- Pivot for a small safety lever in a breaker's drive. The lever stops the close button from working while the breaker is already closed.
- The stud stands on the outer face of a 5 mm steel wall. An M6 × 16 screw comes through a 6.6 mm hole from the other side.
- The lever is 5 mm thick with a 10 mm bore. Its near face runs 17.5 mm from the wall.
- It swings 8° at each operation, 10,000 times, and must turn freely without wandering sideways.
- The lever must come off again for service.
- Load: about 60 N, square to the stud, when the closing coil pushes against the blocked lever.
- Indoor air, some condensation. One per breaker, 1,200 a year.

The load is small: 60 N at 20 mm tips the stud with 1.2 N m. What matters is that it stands square and holds the lever in its plane.

A foot 16 mm across does the first. Tipping it about its rim, 8 mm from the middle, takes only 150 N of the screw's clamping force to resist, far less than an M6 gives. The foot is 17.3 mm long and ends in a shoulder beside the lever.

Next comes a 9.95 mm journal, 5.4 mm long, which gives the 5 mm lever 0.2 mm on each side. A groove 8 mm across takes a clip that pulls off for service, and a 0.5 mm chamfer leads the lever on.

The M6 hole is 14 mm deep. The screw reaches 11 mm into it, and the hole ends inside the thick foot, so the journal stays solid.

All of it is turned from C45 bar, with the thread tapped from the foot's end, and zinc plated.

The model, in CadQuery:

```python
"""Block stud."""

import cadquery as cq

BAR_X = 75
BLOCK_T = 5
BLOCK_STUD_D = 16
BLOCK_JOURNAL_D = 10
BLOCK_TAP_DEPTH = 14
INNER_X = 50
PARTITION_T = 5
PIN_PLAY = 0.05
LEAD_IN = 0.5
CLIPS = {8: (6, 12, 0.7), 10: (8, 16, 1), 12: (9, 18.5, 1.1), 16: (12, 23, 1.3)}  # DIN 6799 by shaft: groove, outside, thickness
INNER_FACE = INNER_X + PARTITION_T
BLOCK_X = BAR_X - BLOCK_T / 2

BLOCK_JOURNAL = (BLOCK_X - 0.2 - INNER_FACE, BLOCK_X + BLOCK_T + 0.2 - INNER_FACE)

groove, _, clip = CLIPS[BLOCK_JOURNAL_D]

stud = (
    cq.Workplane("XY")
    .circle(BLOCK_STUD_D / 2)
    .extrude(BLOCK_JOURNAL[0])
    .faces(">Z").workplane()
    .circle((BLOCK_JOURNAL_D - PIN_PLAY) / 2)
    .extrude(BLOCK_JOURNAL[1] - BLOCK_JOURNAL[0])
    .faces(">Z").workplane()
    .circle(groove / 2)
    .extrude(clip + 0.05)
    .faces(">Z").workplane()
    .circle((BLOCK_JOURNAL_D - PIN_PLAY) / 2)
    .extrude(1.5 - 0.05)
    .faces(">Z").edges()
    .chamfer(LEAD_IN)
    .faces("<Z").workplane()
    .hole(6, BLOCK_TAP_DEPTH)  # M6
)

result = stud
```
